When a drone's folding arm is swung open, this piece holds the joint rigid against 167 N m of bending, and the crew must work it by hand, in gloves and without tools. Taking the joint's face as zero, the fixed socket is 40 mm in diameter with an M42 x 1.5 male thread from 24 to 42 mm behind the face; the moving socket, also 40 mm, ends in a flat shoulder 50 mm in front, where the 31.75 mm arm tube comes out. With the arm folded it must be clear of the joint yet stay on the arm, where 162 mm of that tube is free beyond the shoulder, and it must not rattle in flight or on the road; yearly need 600.

It has to slide over one socket, thread onto the other and pull the two faces together. So it is a tube with an inward lip at one end and a thread at the other, 93 mm long in all, which leaves it clear of the joint when parked.

The lip bears on the shoulder at 50 mm. The mouth then reaches 35 mm behind the face and engages 11 mm of thread: about seven turns. The 40.1 mm bore slides freely on both sockets.

It is turned from thick-walled 6061-T6 tube. The thinnest ring, 46 mm outside over the 42 mm thread, sees 57 MPa if it takes the whole moment. Hard anodising resists wear on thread and bore.

A 49 mm grip, 52 mm long, has twelve flutes 1 mm deep for gloved fingers. A groove in the lip holds an O-ring that presses on the arm tube and stops the rattle.

The part in OpenSCAD (millimetres):

```openscad
// Lock sleeve.
// Along z; the lip's inner face, which bears on the moving socket's shoulder, lies at z = 0 and the threaded mouth below it.
// With the sleeve locked, the joint's face is at z = -50.

$fn = 96;

LEAD_IN = 0.4;
LOCK_THREAD = 42;
SLEEVE_D = 49;
SLEEVE_NECK_D = 46;
SLEEVE_BORE = 40.1;
SLEEVE_DEPTH = 85;
SLEEVE_LIP = 8;
SLEEVE_GRIP_AT = 14;
SLEEVE_GRIP = 52;
SLEEVE_THREAD_L = 17;
SLEEVE_LIP_BORE = 32.1;
FLUTES = 12;
FLUTE = [8, 1];  // flute: radius and depth
O_GROOVE = [34.2, 2];  // diameter and width

r = SLEEVE_D / 2;
neck = SLEEVE_NECK_D / 2;
lip = SLEEVE_LIP_BORE / 2;
mouth = -SLEEVE_DEPTH;
c = LEAD_IN;
grip = mouth + SLEEVE_GRIP_AT;
step = r - neck;
groove_d = O_GROOVE[0];
groove_w = O_GROOVE[1];

// The outline that the sleeve is revolved from: [radius, z]
module half_section() {
    polygon([
        [LOCK_THREAD / 2 + c, mouth],
        [neck - c, mouth],
        [neck, mouth + c],
        [neck, grip - step],
        [r, grip],
        [r, grip + SLEEVE_GRIP],
        [neck, grip + SLEEVE_GRIP + step],
        [neck, SLEEVE_LIP - 2],
        [neck - 2, SLEEVE_LIP],
        [lip, SLEEVE_LIP],
        [lip, (SLEEVE_LIP + groove_w) / 2],
        [groove_d / 2, (SLEEVE_LIP + groove_w) / 2],
        [groove_d / 2, (SLEEVE_LIP - groove_w) / 2],
        [lip, (SLEEVE_LIP - groove_w) / 2],
        [lip, 0],
        [SLEEVE_BORE / 2, 0],
        [SLEEVE_BORE / 2, mouth + SLEEVE_THREAD_L + 1],
        [LOCK_THREAD / 2, mouth + SLEEVE_THREAD_L],
        [LOCK_THREAD / 2, mouth + c]
    ]);
}

module lock_sleeve() {
    difference() {
        rotate_extrude() half_section();
        for (i = [0 : FLUTES - 1])
            rotate([0, 0, i * 360 / FLUTES])
                translate([r + FLUTE[0] - FLUTE[1], 0, mouth])
                    cylinder(r = FLUTE[0], h = SLEEVE_DEPTH);
    }
}

lock_sleeve();
```
